- Main core of a fixed upper limb on an outdoor artificial tree. Foam is moulded round it, and lighter branch steel is welded to it.
- All points are (outward, upward) in mm from one datum, in one upright plane.
- Root: a square tube, 34 mm inside, whose axis passes through the datum at 52 degrees above level. It ends 60 mm beyond the datum.
- Foam centre line and radius: (350, 370) 73; (520, 565) 66; (750, 685) 51; (975, 835) 37; tip (1,070, 1,210) 12.
- A thin rod continues to the tip.
- Gust of 30 m/s: about 300 N, square to the plane, 0.7 m beyond the root tube's end.
- One per tree, 20 trees a year.

The 34 mm root bore suggests standard 33.7 mm pipe: it slides in 60 mm and is welded round the mouth. I take S355 with a 2 mm wall. The gust makes 300 × 0.7 = 210 N·m; with a modulus of 1,490 mm³ that is 141 MPa, against 355 at yield. A 3.2 mm wall would add over a kilogram to a limb that does not need it.

The pipe leaves the root straight along its axis, then follows the foam's centre line through five bends, all in one plane and all on a 105 mm radius, so one bending tool makes it. The sharpest is 42 degrees, at the last knee.

Near the tip the foam's radius falls to 12 mm, less than the pipe's 17. The pipe therefore stops 130 mm past the last knee, where there is still foam around it, and its square-cut end takes the thin rod's cap. It is about 1.4 m long.

CAD program (CadQuery, mm):

```python
"""Front right limb spine."""

import math
import cadquery as cq

SPIGOT = 40
SPIGOT_WALL = 3
SPINE_D, LIGHT_WALL, SPINE_BEND = 33.7, 2, 105  # S355 pipe, which yields at 530 N m with the light wall
FRONT_RIGHT_LIMB = [(350, 370), (520, 565), (750, 685), (975, 835), (1070, 1210)]
MOUTH = (-25, -32, 52)  # of the limb's socket: along, up, angle
TUBE_END = 130  # how far the tube runs past its last corner


def in_plane(along, up):
    return cq.Vector(along, 0, up)


# The first leg runs straight out of the spigot, along one wall.
along, up, angle = MOUTH
angle = math.radians(angle)
way = in_plane(math.cos(angle), math.sin(angle))
aside = in_plane(-math.sin(angle), math.cos(angle))
lead = [in_plane(along, up) + aside * ((SPIGOT - SPINE_D) / 2 - SPIGOT_WALL) + way * z for z in (40, 190)]

*inner, outer = [in_plane(*point) for point in FRONT_RIGHT_LIMB]
end = inner[-1] + (outer - inner[-1]).normalized() * TUBE_END
path = cq.Wire.makePolygon([*lead, *inner, end]).fillet(SPINE_BEND)

result = (
    cq.Workplane(cq.Plane(lead[0], cq.Vector(0, 1, 0), way))
    .circle(SPINE_D / 2)
    .circle(SPINE_D / 2 - LIGHT_WALL)
    .sweep(path)
)
```
